A crank lifts our robot's lid through a slot in the body's top. Rain enters there; house the crank so that water drains away from the electronics. Datum: crank axis at the motor bracket's face; x along the shaft, y rearward.

- Slot: x 5 to 35, y −25 to 5. Ceiling 55.5 mm up; a seal needs 2 mm below it.
- Crank and link: in motion they reach 32.7 mm forward, 16.5 rearward, out to x = 33.5, link end 34.3 mm down.
- Clutch nut, 20 mm across, at the bracket; screw on the axis, reached from the far side.
- Motor screw heads, 7.6 × 2.2 mm, at y ±14, heights −28 and 12.
- Frame face at y = −30, notched from x = −1.5 to 41, down to height −41; screw holes at x = −9 and 49, height 38.
- Foam tub of the food bay, beyond the frame: y = −39.9.
- Body's rear wall: y = 23.5.
- Drain hose, 8 mm bore: x = 16.5, y = −10.
- Release-cable sleeve, 6 mm: x = 53, y = −14, height 12.

No drive load. 100 a year.

Water, a moving crank and six neighbours meet in a space about 63 mm deep. The shape has undercuts and side openings, so I print it in PA12 and seal the surface with paint; 100 a year would not repay a mould.

The room inside is 32 × 53 mm, which leaves 1.8 mm before the link and 2 mm behind the crank's hub. Walls are 2 mm, except 3.5 mm at the motor, where blind pockets cover the screw heads. There a 22 mm bore passes the clutch nut. A 10 mm hole opposite admits the key for the clutch screw, and takes a plug.

The floor ends in a 10 mm deep funnel, which also gives the link's end room, and an 8.4 mm spigot that stretches the hose tight. A 4 mm rim round the mouth carries the seal. Two ears, 9 mm deep, bridge the frame's notch and take self-tapping screws. A lug on the side holds the cable sleeve.

The part in CadQuery (millimetres):

```python
"""Crank well. It is bedded on the motor's bracket with sealant, and bridges the notch of the frame, here called the hoop.
Drawn in the robot's coordinates, z up: the brief's datum lies at x = -23, y = 203, z = 465."""

import cadquery as cq

SHEET_T = 2
THIN_SEAL_GAP = 2
SHELL_TOP = 524
SHELL_T = 3.5
CEILING_Z = SHELL_TOP - SHELL_T
HOOP_Y = 171
LUG_T = 3
CRANK_Y = 203
CRANK_Z = 465
LID_MOTOR_X, LID_MOTOR_HOLES = -26, [(y, z) for y in (-14, 14) for z in (-28, 12)]
WELL_BORE = 22
RELEASE_AT = (30, 189, 477)
RELEASE_D = 6
RELEASE_L = 8
CRANK_WELL, CRANK_ROOM, CRANK_MOUTH = (LID_MOTOR_X + LUG_T, 14.5, 166.5, 223.5), (-19.5, 12.5, 168.5, 221.5), (-19.5, 12.5, 175.5, 218.5)
CRANK_WELL_Z = 431
WELL_TOP = CEILING_Z - THIN_SEAL_GAP
WELL_T = 2
WELL_SEAL_W = 4
CRANK_WELL_SCREWS = [(-32, 503), (26, 503)]
WELL_EAR = 9
WELL_PLUG_D = 10
DRAIN_X = -6.5
DRAIN_Y = 193
FUNNEL = 10
DRAIN_SPIGOT = (8.4, 6, 12)
BUTTON = {3: (5.7, 1.65, 2), 4: (7.6, 2.2, 2.5), 5: (9.5, 2.75, 3), 6: (10.5, 3.3, 4)}  # head, height, key


def oblong(limits, radius, grow=0.0):
    left, right, front, rear = limits
    return (
        cq.Sketch()
        .push([((left + right) / 2, (front + rear) / 2)])
        .rect(right - left + 2 * grow, rear - front + 2 * grow)
        .reset()
        .vertices()
        .fillet(radius + grow)
        .reset()
    )


def hopper(limits, wall, floor, drain):
    """A box with a funnel under it, set in by wall from the well's floor and top."""
    section = oblong(limits, 1.5)
    outlet = oblong(drain, 2, WELL_T - wall).moved(cq.Location((0, 0, -FUNNEL)))
    base = cq.Workplane("XY", origin=(0, 0, floor + wall))
    box = base.placeSketch(section).extrude(WELL_TOP - floor - 2 * wall)
    funnel = base.placeSketch(section, outlet).loft(ruled=True)
    return box.union(funnel)


def well(outside, room, mouth, floor, drain_y):
    """A closed pocket under a slot of the shell's top: what runs in leaves by a funnel and a hose, and never meets the electronics."""
    drain = (DRAIN_X - 3.5, DRAIN_X + 3.5, drain_y - 3.5, drain_y + 3.5)
    outer_d, bore_d, length = DRAIN_SPIGOT
    top = cq.Workplane("XY", origin=(0, 0, WELL_TOP))
    outlet = cq.Workplane("XY", origin=(DRAIN_X, drain_y, floor - FUNNEL))
    return (
        top.placeSketch(oblong(mouth, 1.5, WELL_SEAL_W)).extrude(-WELL_T)
        .union(hopper(outside, 0, floor, drain))
        .cut(hopper(room, WELL_T, floor, drain))
        .cut(top.placeSketch(oblong(mouth, 1.5)).extrude(-WELL_T))
        .union(outlet.circle(outer_d / 2).circle(bore_d / 2).extrude(-length))
        .cut(outlet.circle(bore_d / 2).extrude(WELL_T))
    )


(left, right), web = CRANK_WELL[:2], HOOP_Y + SHEET_T
pocket = well(CRANK_WELL, CRANK_ROOM, CRANK_MOUTH, CRANK_WELL_Z, DRAIN_Y)

# ears
for (x, z), wall in zip(CRANK_WELL_SCREWS, CRANK_ROOM):
    ear = oblong((min(x - 5, wall), max(x + 5, wall), z - 6, z + 6), 1.5)
    pocket = pocket.union(cq.Workplane("XZ", origin=(0, web, 0)).placeSketch(ear).extrude(-WELL_EAR))
pocket = pocket.cut(
    cq.Workplane("XZ", origin=(0, web, 0)).pushPoints(CRANK_WELL_SCREWS).circle(1.2).extrude(-WELL_EAR)
)

# lug for the release cable
x, y, z = RELEASE_AT
lug = oblong((right - WELL_T, x + 7, z - 7, z + 7), 1.5).push([(x, z)]).circle(RELEASE_D / 2 + 0.1, mode="s").reset()
pocket = pocket.union(cq.Workplane("XZ", origin=(0, y, 0)).placeSketch(lug).extrude(-RELEASE_L))

motor_side = cq.Workplane("YZ", origin=(left, CRANK_Y, CRANK_Z))
pocket = pocket.cut(motor_side.circle(WELL_BORE / 2).extrude(CRANK_ROOM[0] - left))
# blind pockets over the motor's screws
pocket = pocket.cut(
    motor_side.pushPoints(LID_MOTOR_HOLES).circle(BUTTON[4][0] / 2 + 0.4).extrude(BUTTON[4][1] + 0.2)
)
# way in for the clutch's screw
pocket = pocket.cut(
    cq.Workplane("YZ", origin=(right, CRANK_Y, CRANK_Z)).circle(WELL_PLUG_D / 2).extrude(-WELL_T)
)

result = pocket
```
